Please design the frame of a pistol-grip fish hook remover: shaft, palm handle and fixed upper jaw. The datum is the trigger's pivot, with the shaft level.

- Trigger: 7.6 mm wide, on a 3 mm rivet at the datum. Its fingers' end hangs 100 mm below.
- Lower jaw: 7.6 mm wide at its 3 mm rivet, 172 mm ahead and 4.2 mm below. Shut, its two toothed edges lie 2.2 mm above that rivet, from 7 to 26.9 mm ahead of it. They are 1.5 mm thick, and 6.8 mm wide overall at the rear, 5.6 near the tip.
- Both want 0.2 mm of side play, and stop against a half-round ceiling with its crown 5.8 mm above the datum.
- A spring leg presses inside the handle's back with 5 N.

The lower jaw's rivet loads the shaft, mainly lengthwise, with up to 1,600 N; a hook lifts the fixed jaw's tip with 190 N. Rivet heads add 0.8 mm a side, within 14 mm overall. It meets salt water and hangs from a 3 mm cord. We need 200,000 a year.

The frame has to be stiff, smooth in the palm and open for the works, so I make it one U-channel with a round back, open below. It is 1.5 mm 304 sheet: blanked, formed while the handle is wiped down, trimmed, then pierced from the sides so that the holes line up.

At 11 mm wide it leaves 8 mm inside for the 7.6 mm pieces. Each ear bears 1,600 / 2 / (3 × 1.5) = 178 MPa, against a yield of 230, and has about 2 mm of metal round its hole.

At full width the fixed jaw's walls would pass outside the toothed edges. I press it in to 8.6 mm wide at 7 mm ahead of the jaw's rivet and 5.6 mm at 22, so that the edges overlap.

The shaft deepens from 9 to 14 mm toward the hand. The bend has a 44 mm outside radius, so that the walls don't wrinkle. A 3.8 mm hole through the handle's back takes the cord.

The part in FreeCAD (millimetres):

```python
"""Body."""

import FreeCAD as App
import Part
from FreeCAD import Vector
from math import atan2, cos, degrees, dist, radians, sin

sheet = 1.5
body_width = 11
skirt = 21  # depth of a channel as formed, before it is trimmed
tip_radius = 2.6
corner = 0.75  # least radius of a trimmed outline
back = 7.3
bend_start, bend_radius, bend_angle = 5.2, 44, 60.5
handle_length = 72
hang_hole, hang_from_end = 3.8, 8  # through the handle's back
jaw_pivot = (-172, -4.2)
handle_edge = [(-3, -6.4), (15, -8.5), (25, -14), (34.5, -27), (49, -49.5), (67, -74)]
handle_edge_angle = -50  # where that edge runs into the rounded end
bite = 2.2
ear_radius, ear_fillet = 3.5, 2.5
ear_outline = [(-6.2, bite), (-4.2, 4), (-3.1, -ear_radius), (3.3, -ear_radius), (4.9, 2.4)]
nose_rows = [(2, body_width / 2, back - jaw_pivot[1]), (-1, body_width / 2, 11.3), (-4, body_width / 2, 10.8),
             (-5.5, 5.1, 10.5), (-7, 4.3, 10.2), (-10, 3.6, 9.4), (-13, 3.3, 8.6),
             (-17.5, 3, 7.3), (-22, 2.8, 5.8), (-23.5, 2.7, 5.3)]
nose_tip = (-24.3, 2.3)
pivot_hole = 3.1


def polar(centre, radius, angle):
    return centre[0] + radius * cos(radians(angle)), centre[1] + radius * sin(radians(angle))


def at(point, y=0):
    return Vector(point[0], y, point[1])


bend_centre = (bend_start, back - bend_radius)
bend_end = polar(bend_centre, bend_radius, 90 - bend_angle)
handle_end = polar(bend_end, handle_length, -bend_angle)
hang_place = at(polar(handle_end, -hang_from_end, -bend_angle))
hang_normal = at(polar((0, 0), 1, 90 - bend_angle))


def u_section(origin, half, crown, bottom):
    """A filled U with its round back at the height crown."""
    points = [
        origin + Vector(0, -half, crown - half),
        origin + Vector(0, -half, bottom),
        origin + Vector(0, half, bottom),
        origin + Vector(0, half, crown - half),
    ]
    arc = Part.Arc(points[-1], origin + Vector(0, 0, crown), points[0]).toShape()
    return Part.Wire(Part.makePolygon(points).Edges + [arc])


def with_planes(solid):
    """The solid with its flat spline faces turned into planes, so that they can merge with their neighbours."""
    faces = []
    for face in solid.Faces:
        if face.findPlane():
            flat = Part.makeFace([face.OuterWire], "Part::FaceMakerBullseye")
            u, _, v, _ = face.ParameterRange
            if flat.normalAt(0, 0).dot(face.normalAt(u, v)) < 0:
                flat.reverse()
            face = flat
        faces.append(face)
    return Part.Solid(Part.Shell(faces))


def tapered_form(origin, rows, tip, inset, bottom):
    """U-sections along x, lofted three at a time and closed by a ball at tip."""
    rows = [(x, half - inset, crown - inset) for x, half, crown in rows]
    for angle in (110, 140, 170):
        x, crown = polar(tip, tip_radius - inset, angle)
        rows.append((x, crown - tip[1], crown))
    sections = [u_section(origin + Vector(x, 0, 0), half, crown, bottom) for x, half, crown in rows]
    lofts = [Part.makeLoft(sections[k:k + 3], True, False) for k in range(0, len(rows) - 1, 2)]
    lofts[0] = with_planes(lofts[0])  # as wide as the channel throughout
    return lofts


def body_form(inset):
    """A form is a channel's outside (inset 0) or inside (inset by its sheet) as a solid, before it is trimmed."""
    start, bottom = jaw_pivot[0] + nose_rows[0][0], back - skirt
    section = Part.Face(u_section(Vector(bend_start, 0, 0), body_width / 2 - inset, back - inset, bottom))
    shaft = section.extrude(Vector(start - bend_start, 0, 0))
    bend = section.revolve(at(bend_centre), Vector(0, 1, 0), bend_angle)
    handle = section.rotated(at(bend_centre), Vector(0, 1, 0), bend_angle).extrude(
        at(polar((0, 0), handle_length + 2 * skirt, -bend_angle)))
    nose = tapered_form(at(jaw_pivot), nose_rows, nose_tip, inset, bottom - jaw_pivot[1])
    return shaft.multiFuse([bend, handle] + nose)


ear = [(jaw_pivot[0] + x, jaw_pivot[1] + z) for x, z in ear_outline]
ahead, behind, above = jaw_pivot[0] - 30, handle_end[0] + 5, back + 5

first = (ahead, ear[0][1])
lower = Part.makePolygon([at(point, body_width) for point in [first] + ear + handle_edge[:1]])

shaft_direction = (handle_edge[0][0] - ear[-1][0], handle_edge[0][1] - ear[-1][1])
spline = Part.BSplineCurve()
spline.interpolate(
    Points=[at(point, body_width) for point in handle_edge],
    InitialTangent=at(shaft_direction),
    FinalTangent=at(polar((0, 0), 1, handle_edge_angle)),
)

# the rounded end leaves the handle's edge tangentially
edge_end = handle_edge[-1]
chord_angle = degrees(atan2(handle_end[1] - edge_end[1], handle_end[0] - edge_end[0]))
half_turn = (chord_angle - handle_edge_angle) / 2
end_middle = polar(edge_end, dist(edge_end, handle_end) / 2 / cos(radians(half_turn)), handle_edge_angle + half_turn)
rounded_end = Part.Arc(at(edge_end, body_width), at(end_middle, body_width), at(handle_end, body_width))

upper = Part.makePolygon([
    at(point, body_width)
    for point in [handle_end, (behind, handle_end[1]), (behind, above), (ahead, above), first]
])

outline = Part.Face(Part.Wire(lower.Edges + [spline.toShape(), rounded_end.toShape()] + upper.Edges))
outline = outline.extrude(Vector(0, -2 * body_width, 0))
for point, radius in zip(ear, (corner, corner, ear_radius, ear_radius, ear_fillet)):
    edge = min(outline.Edges, key=lambda e: e.CenterOfMass.distanceToPoint(at(point)))
    outline = outline.makeFillet(radius, [edge])

pivots = [
    Part.makeCylinder(pivot_hole / 2, 2 * body_width, at(point, -body_width), Vector(0, 1, 0))
    for point in (jaw_pivot, (0, 0))
]
hang = Part.makeCylinder(hang_hole / 2, body_width / 2, hang_place - hang_normal * (body_width / 4), hang_normal)

body = body_form(0).common(outline).cut(body_form(sheet))
for hole in pivots + [hang]:
    body = body.cut(hole)

result = body.removeSplitter()
Part.show(result)
```
